This is the pressure barrel of a rodless air cylinder. A piston inside drives a carriage outside through a neck 4 mm wide. Datum: bore axis and upright mid-plane.

- Piston: 25 mm bore, 142 mm long, stroke 228.6 mm. Cap spigots enter 6 mm at each end.
- Pressure 8 bar; carriage load 590 N down or sideways; -30 to 80 °C.
- Sealing strip inside the neck's opening: lips 10.6 mm wide.
- Cover strip: 10 x 0.8 mm, flush with a deck 16 mm up.
- Guide bars: 90 degree flanks meeting 14.5 mm out, 11 mm up, both sides.
- Caps, 48 mm square, centred 4 mm below the axis: M4 screws 11 mm out, 12.5 mm up and 18.5 mm down, entering 6.8 mm.
- Air way to the far cap: 5 mm, 18 mm down.
- Switches 5.1 mm wide, one groove a side, 4 mm down.
- 10,000 a year, in many lengths.

Many lengths and one constant section call for an extrusion, in 6063-T6. It is extruded as a closed hollow, which keeps the bore round in the press, then sawn, faced and slotted. Slotting frees locked-in stress, so the bore and the slot's width are to be gauged after it. Length follows from 228.6 + 142 + 2 x 6 = 382.6 mm.

The slot is 5 mm wide, 0.5 mm clear of the neck on each side. It opens into sloping seats 10 mm wide at the bore, so the strip's lips overlap by 0.3 mm a side. At 8 bar the slot should spread about 0.16 mm, an estimate to be tested, and the lips still cover it. Three hollows a side save metal but leave a braced wall between bore and flank.

The sloping seats, which a saw from outside cannot cut, the guide grooves, switch grooves, air way and 3.3 mm screw cores all come from the die. Only the screw cores need tapping, 9 mm deep. A 0.5 mm lead at each end of the bore lets the seals enter uncut. Anodising hardens the running faces.

The part in FreeCAD (millimetres):

```python
"""Barrel. x = 0 is the middle of its length; z = 0 is the underside of the caps, 28 mm below the bore axis."""

from math import sin, sqrt, tan

import FreeCAD as App
import Part
from FreeCAD import Vector

BORE = 25
STROKE = 228.6
END_TO_CARRIAGE = 100  # end face to the carriage's middle, at either end of the stroke
LENGTH = STROKE + 2 * END_TO_CARRIAGE
MID_Z = 24  # middle of the caps and of the barrel's outline
AXIS_Z = 28  # piston axis
CAP_L = 23
CAP_SCREW_Y, CAP_SCREW_ZS = 11, (9.5, 40.5)
SCREW_D = 4
SCREW_CORE = 3.3
BARREL_THREAD = 9
PASSAGE_D, PASSAGE_Z = 5, 10  # lengthwise air way to the other end
BARREL_L = LENGTH - 2 * CAP_L
BARREL_W, BARREL_H, DECK_HALF = 46, 40, 18
DECK_Z = MID_Z + BARREL_H / 2
VEE_Y, VEE_RISE = 14.5, 15  # root of the 90 degree guide grooves, above and below the middle
VEE_STEP, FLANK_HALF = 0.7, 7
SWITCH_SLOT, SWITCH_ROOM, SWITCH_LIP, SWITCH_FLOOR_Y = 5.2, 8.2, 1.6, 17  # takes 5.1 mm switches and M5 groove keys
SLOT_W, SLOT_SEAT_Z, BORE_LEAD = 5, 41.6, 0.5
BARREL_VOIDS = ([(4.5, 5.7), (7.6, 5.9), (7.4, 11.6), (6, 13.7), (4.7, 13.5)],
                [(7.7, 15.4), (10, 13.1), (14.4, 11.5), (17.6, 16.4), (12.2, 20.5)],
                [(14, 30.2), (18.6, 32.2), (13.6, 37.8), (11.6, 36.6)])
COVER_W, COVER_T = 10, 0.8
SEAT_W = 10
SEAT_EDGE_Z = AXIS_Z + sqrt(BORE ** 2 - SEAT_W ** 2) / 2
RIB_Z = DECK_Z - COVER_T
SIDES = (-1, 1)
CAP_SCREWS = [(s * CAP_SCREW_Y, z) for s in SIDES for z in CAP_SCREW_ZS]
X = Vector(1, 0, 0)


def outline(corners, r=0):
    """A bar as long as the barrel, its outline through corners (y, z) or (y, z, radius); r rounds those that name no radius."""
    points = [Vector(-BARREL_L / 2, c[0], c[1]) for c in corners]
    bends = []
    for i, (y, z, *own) in enumerate(corners):
        radius = own[0] if own else r
        corner = points[i]
        back = (points[i - 1] - corner).normalize()
        ahead = (points[(i + 1) % len(points)] - corner).normalize()
        half_angle = back.getAngle(ahead) / 2
        reach = radius / tan(half_angle)
        middle = corner + (back + ahead).normalize() * (radius / sin(half_angle) - radius)
        bends.append((radius, corner + back * reach, middle, corner + ahead * reach))
    edges = []
    for i, (radius, start, middle, end) in enumerate(bends):
        edges.append(Part.LineSegment(bends[i - 1][3], start).toShape())
        if radius:
            edges.append(Part.Arc(start, middle, end).toShape())
    return Part.Face(Part.Wire(edges)).extrude(X * BARREL_L)


def flipped(corners):
    return [(-c[0], *c[1:]) for c in reversed(corners)]


def symmetric(half, r=0):
    return outline(half + flipped(half), r)


def bore_through(y, z, d):
    """A round that runs the whole length of the barrel."""
    return Part.makeCylinder(d / 2, BARREL_L, Vector(-BARREL_L / 2, y, z), X)


def countersink(start, way, d):
    """A 90 degree cone that is d across at start."""
    return Part.makeCone(d / 2 + 1, 0, d / 2 + 1, start - way, way)


def slot_section():
    """The slot with the sealing strip's sloping seats, which run out into the bore at their width."""
    slope = (SLOT_SEAT_Z - SEAT_EDGE_Z) / (SEAT_W - SLOT_W) * 2
    return symmetric([(SEAT_W / 2 + 1, SEAT_EDGE_Z - slope), (SLOT_W / 2, SLOT_SEAT_Z), (SLOT_W / 2, RIB_Z)])


def barrel_section():
    side, mouth, lip_y = BARREL_W / 2, DECK_HALF - VEE_Y, BARREL_W / 2 - SWITCH_LIP
    upper = [(SWITCH_FLOOR_Y, SWITCH_SLOT / 2, 1), (SWITCH_FLOOR_Y + 1.5, SWITCH_ROOM / 2, 1), (lip_y, SWITCH_ROOM / 2, 0.4), (lip_y, SWITCH_SLOT / 2, 0.3),
             (side, SWITCH_SLOT / 2, 0.3), (side, FLANK_HALF, 0.8), (DECK_HALF, VEE_RISE - mouth - VEE_STEP, 0.4), (DECK_HALF, VEE_RISE - mouth, 0.4),
             (VEE_Y, VEE_RISE, 1), (DECK_HALF, VEE_RISE + mouth, 0.5), (DECK_HALF, BARREL_H / 2, 0.8)]
    half = [(y, MID_Z - z, r) for y, z, r in reversed(upper)] + [(y, MID_Z + z, r) for y, z, r in upper]
    cuts = [bore_through(0, AXIS_Z, BORE), slot_section()]
    cover_half = (COVER_W + 0.3) / 2
    cuts.append(symmetric([(cover_half, RIB_Z), (cover_half, DECK_Z + COVER_T)]))  # the cover strip lies flush
    cuts.append(bore_through(0, PASSAGE_Z, PASSAGE_D))
    for y, z in CAP_SCREWS:
        cuts.append(bore_through(y, z, SCREW_CORE))
    for void in BARREL_VOIDS:
        cuts += [outline(void, 0.6), outline(flipped(void), 0.6)]
    return symmetric(half).cut(cuts)


barrel = barrel_section()
end_cuts = []
for end in SIDES:
    way = X * -end
    for y, z in CAP_SCREWS:
        end_cuts.append(Part.makeCylinder(SCREW_D / 2, BARREL_THREAD, Vector(end * BARREL_L / 2, y, z), way))
    end_cuts.append(countersink(Vector(end * BARREL_L / 2, 0, AXIS_Z), way, BORE + 2 * BORE_LEAD))

result = barrel.cut(end_cuts).removeSplitter()
Part.show(result)
```
